The electric starter drives this wheel, and its hub is the inner race of a roller freewheel. Heights run from the hub's lower end, which stands on another gear.
- Mesh centred at about 18 mm: 47 teeth, module 2, shift +0.6, 20 degrees. Torque 40 N m, stalls 80 N m.
- Three rollers, 13 x 13 mm with edges rounded 0.5 mm, press on a 45 mm race from 0 to 13 mm with 8.5 kN each at 40 N m. At assembly the hub is pushed in between them.
- A sheet cover with a 46 mm opening ends at 14 mm.
- Inside: a drawn cup needle bearing, 32 mm outside and 16 mm long, centred at 10 mm. Oil enters above it, at 18 to 20 mm.
- A loose washer, 39 mm across, lies on top at 20 mm, under a 40 mm crankcase boss.
- Mass: 320 g at most.
- Make 30,000 a year. It runs in engine oil.

Contact pressure rules here: 8.5 kN over 11.5 mm of roller is about 2,310 MPa. The wheel is forged in 16MnCr5, carburised 1 mm deep and ground on race, bore and faces.

The hub is 15 mm long, so the wheel's underside clears the cover by 1 mm. A 1 mm chamfer at its end leads it between the rollers, and a 1 mm radius joins it to the web.

The bore is 31.96 mm, a tight seat for the needle cup, and leaves 6.5 mm of wall under the race. At 20 mm long it leaves 2 mm above the cup for the oil.

The teeth are 6.5 mm wide and carry 851 N at 40 N m. Between rim and boss the web is only 4 mm thick, with 3 mm forging radii and eight 15.5 mm holes. That brings the mass to about 290 g; without the holes it would pass the limit. The boss stands 1 mm above the web and carries the washer.

The part in CadQuery (millimetres):

```python
"""Starter gear."""

from math import acos, cos, hypot, pi, radians, sin, sqrt, tan
import cadquery as cq

PRESSURE_ANGLE = 20
MODULE, COUNT, SHIFT, TIP_D, BACKLASH = 2, 47, 0.6, 100, 0.1
EDGE, ROOT_R = 0.5, 1  # usual chamfer, and radius at a shoulder
FORGE_R = 3
BEARING_D = 32
RACE_D, RACE_L, RACE_LEAD = 45, 15, 1
BEARING_SEAT_D = BEARING_D - 0.04  # R6 seat for a cup that turns
STARTER_W, WEB_T, RECESS_D, BOSS_D, BOSS_H = 6.5, 4, 84.5, 42.5, 1
WEB_HOLES, WEB_HOLE_D, WEB_HOLE_CIRCLE = 8, 15.5, 66
BOSS_Z = RACE_L + WEB_T + BOSS_H


def polar(radius, angle):
    return radius * cos(angle), radius * sin(angle)


def half_tooth(radius):
    """Half the angle that a tooth takes up at this radius."""
    pressure = radians(PRESSURE_ANGLE)
    pitch_r = MODULE * COUNT / 2
    thick = MODULE * (pi / 2 + 2 * SHIFT * tan(pressure)) - BACKLASH
    roll = acos(min(1, pitch_r * cos(pressure) / radius))
    return thick / (2 * pitch_r) + tan(pressure) - pressure - tan(roll) + roll


def tooth_gaps():
    """Solids of all the gaps of a hobbed wheel, with a tooth on +x. Flanks are involutes."""
    root_r = MODULE * (COUNT / 2 + SHIFT - 1.25)
    base_r = MODULE * COUNT / 2 * cos(radians(PRESSURE_ANGLE))
    end_r = TIP_D / 2 + 0.2
    fillet_r = 0.2 * MODULE

    # The root fillet touches the flank on the line from its centre that is tangent to the base circle
    centre_r = root_r + fillet_r
    start_r = hypot(base_r, sqrt(centre_r**2 - base_r**2) - fillet_r)
    root_angle = (pi / COUNT - half_tooth(start_r)
                  + acos(base_r / start_r) - acos(base_r / centre_r))

    radii = [start_r + (end_r - start_r) * (k / 6) ** 2 for k in range(7)]
    flank = [polar(r, pi / COUNT - half_tooth(r)) for r in radii]
    low_flank = [(x, -y) for x, y in flank]

    gap = (
        cq.Workplane("XY", origin=(0, 0, RACE_L))
        .moveTo(*low_flank[0])
        .spline(low_flank)
        .threePointArc((end_r, 0), flank[-1])
        .spline(flank[::-1])
        .radiusArc(polar(root_r, root_angle), -fillet_r)
        .threePointArc((root_r, 0), polar(root_r, -root_angle))
        .radiusArc(low_flank[0], -fillet_r)
        .close()
        .extrude(STARTER_W)
        .val()
    )
    return (
        cq.Workplane("XY")
        .polarArray(0, 180 / COUNT, 360, COUNT)
        .eachpoint(lambda loc: gap.moved(loc))
    )


def blend(height):
    """How far a forging radius runs out from the top of a step of this height."""
    return sqrt(FORGE_R**2 - (FORGE_R - height) ** 2)


def starter_recess():
    """The forged recess, from the rim to the boss: the ends of its two radii."""
    web_z, top_z = RACE_L + WEB_T, RACE_L + STARTER_W
    return ((RECESS_D / 2, top_z), (RECESS_D / 2 - blend(top_z - web_z), web_z),
            (BOSS_D / 2 + blend(BOSS_H), web_z), (BOSS_D / 2, BOSS_Z))


bore_r, race_r, tip_r = BEARING_SEAT_D / 2, RACE_D / 2, TIP_D / 2
rim, web_out, web_in, boss = starter_recess()

blank = (
    cq.Workplane("XZ")
    .moveTo(*boss)
    .lineTo(bore_r + EDGE, BOSS_Z)
    .lineTo(bore_r, BOSS_Z - EDGE)
    .lineTo(bore_r, EDGE)
    .lineTo(bore_r + EDGE, 0)
    .lineTo(race_r - RACE_LEAD, 0)
    .lineTo(race_r, RACE_LEAD)
    .lineTo(race_r, RACE_L - ROOT_R)
    .radiusArc((race_r + ROOT_R, RACE_L), ROOT_R)
    .lineTo(tip_r, RACE_L)
    .lineTo(tip_r, RACE_L + STARTER_W)
    .lineTo(*rim)
    .radiusArc(web_out, FORGE_R)
    .lineTo(*web_in)
    .radiusArc(boss, FORGE_R)
    .close()
    .revolve(360, (0, 0, 0), (0, 1, 0))
)

web_holes = (
    cq.Workplane("XY", origin=(0, 0, RACE_L))
    .polarArray(WEB_HOLE_CIRCLE / 2, 0, 360, WEB_HOLES)
    .circle(WEB_HOLE_D / 2)
    .extrude(STARTER_W)
)

result = blank.cut(web_holes).cut(tooth_gaps())
```
